For the hinge of a robot's scraper wing we need an upright pin that is fixed to the wing and turns in the frame. 600 a year, two per robot.

Heights are from the top of the wing's flange. The flange is 12.7 mm thick with a 26.2 mm hole. Two flanged plain bushes, bore 30.12 mm, sit in the frame's hinge tube; their outer faces are at 4.3 and 118.3 mm. A 6.35 mm spring lever lies on the upper one. Its hole is 20.2 mm round with flats 14.15 mm apart, and an M8 x 16 screw with a large washer holds it. The wing, 7 kg, hangs from that lever and needs 0.5 mm of end play.

The pin swings from 30° one way to 12° the other. The lever's spring gives up to 22 N m, and an obstacle pushes the wing with up to 300 N. Cows may tread the wing down until its tip grounds, 7 mm lower at 446 mm out; that case will be tested. Slurry and washing water reach the bushes.

The pin goes up through the bushes from below, so above the flange its diameters shrink upward. It is turned in one piece from stainless steel 304.

A 26 mm spigot fills the flange's thickness and is welded there. Above it, a 38 mm collar rests on the flange and ends at 3.8 mm, which leaves the 0.5 mm of end play under the lower bush.

The running part is 29.96 mm, 0.16 mm less than the bushes. It ends at 118.3 mm, level with the upper bush, so the lever lies on both and carries the wing's weight.

The top is 19.96 mm with two flats 14 mm apart, which take the spring's 22 N m. It stops 0.5 mm below the lever's upper face, so the washer clamps the lever. The M8 thread is 22 mm deep.

The wing's weight and a 300 N push are light work for 30 mm. Treading is the hard case, and I leave that to the test.

The part in build123d (millimetres):

```python
"""Wing pin."""

import functools
from build123d import *

def row(count, pitch):
    return [(k - (count - 1) / 2) * pitch for k in range(count)]


SIDES = (1, -1)
ORIGIN = (0, 0)
T_PLATE = 6.35
T_THICK = 12.7
LEAD_IN = 0.5
WING_TOP = 75
KNUCKLE_LOW = 94
KNUCKLE_L = 110
PIVOT_D, PIVOT_PLAY, PIVOT_FLATS = 20, 0.04, 14
WING_PIN_D, WING_PIN_SPIGOT, WING_PIN_COLLAR = 30, 26, 38
BUSHES = {PIVOT_D: (23, 16.5, 30, 1.5), WING_PIN_D: (34, 26, 42, 2)}  # flanged plain bushes: seat, length, flange and its thickness
END_PLAY = 0.5
LEVER_Z = KNUCKLE_LOW + KNUCKLE_L + BUSHES[WING_PIN_D][3]


def rod(diameter, low, high, at=(ORIGIN,), mode=Mode.ADD):
    """Round steps along z."""
    with Locations(*[(*point, (low + high) / 2) for point in at]):
        Cylinder(diameter / 2, abs(high - low), mode=mode)


def bore(diameter, low, high, at=(ORIGIN,)):
    rod(diameter, low, high, at, Mode.SUBTRACT)


def block(xs, ys, zs, mode=Mode.ADD):
    with Locations((sum(xs) / 2, sum(ys) / 2, sum(zs) / 2)):
        Box(abs(xs[1] - xs[0]), abs(ys[1] - ys[0]), abs(zs[1] - zs[0]), mode=mode)


def lead_in(part, *circles, size=LEAD_IN):
    """Chamfers the round edges about z, each given as (diameter, height)."""
    rounds = part.edges().filter_by(GeomType.CIRCLE)
    chamfer([e for e in rounds for d, z in circles if abs(e.radius - d / 2) < 0.001 and (e.arc_center - Vector(0, 0, z)).length < 0.001], size)


TAP_DEPTH = {6: 15, 8: 22, 12: 30}


def tapped_end(diameter, end, way=-1):
    """A blind thread in an end face, with the tap drill's run-out and point."""
    depth, core = TAP_DEPTH[diameter], diameter - {6: 1, 8: 1.2, 12: 1.8}[diameter]
    bore(diameter, end, end + way * depth)
    bore(core, end, end + way * (depth + diameter / 2))


def lever_end(seat):
    """The end of a pivot pin: two flats for the lever, which seats at that height, and a thread for its screw."""
    for s in SIDES:
        block(row(2, PIVOT_D), (s * PIVOT_FLATS / 2, s * PIVOT_D), (seat, seat + T_PLATE), Mode.SUBTRACT)
    tapped_end(8, seat + T_PLATE - END_PLAY)


WING_PIN_Z = WING_TOP + T_THICK
WING_COLLAR = KNUCKLE_LOW - BUSHES[WING_PIN_D][3] - END_PLAY - WING_PIN_Z


@functools.cache
def make_wing_pin():
    seat = LEVER_Z - WING_PIN_Z
    with BuildPart() as pin:
        rod(WING_PIN_SPIGOT, -T_THICK, 0)
        rod(WING_PIN_COLLAR, 0, WING_COLLAR)
        rod(WING_PIN_D - PIVOT_PLAY, 0, seat)
        rod(PIVOT_D - PIVOT_PLAY, 0, seat + T_PLATE - END_PLAY)
        lead_in(pin, (WING_PIN_SPIGOT, -T_THICK), (WING_PIN_D - PIVOT_PLAY, seat), (PIVOT_D - PIVOT_PLAY, seat + T_PLATE - END_PLAY))
        lever_end(seat)
    return pin.part


result = make_wing_pin()
```
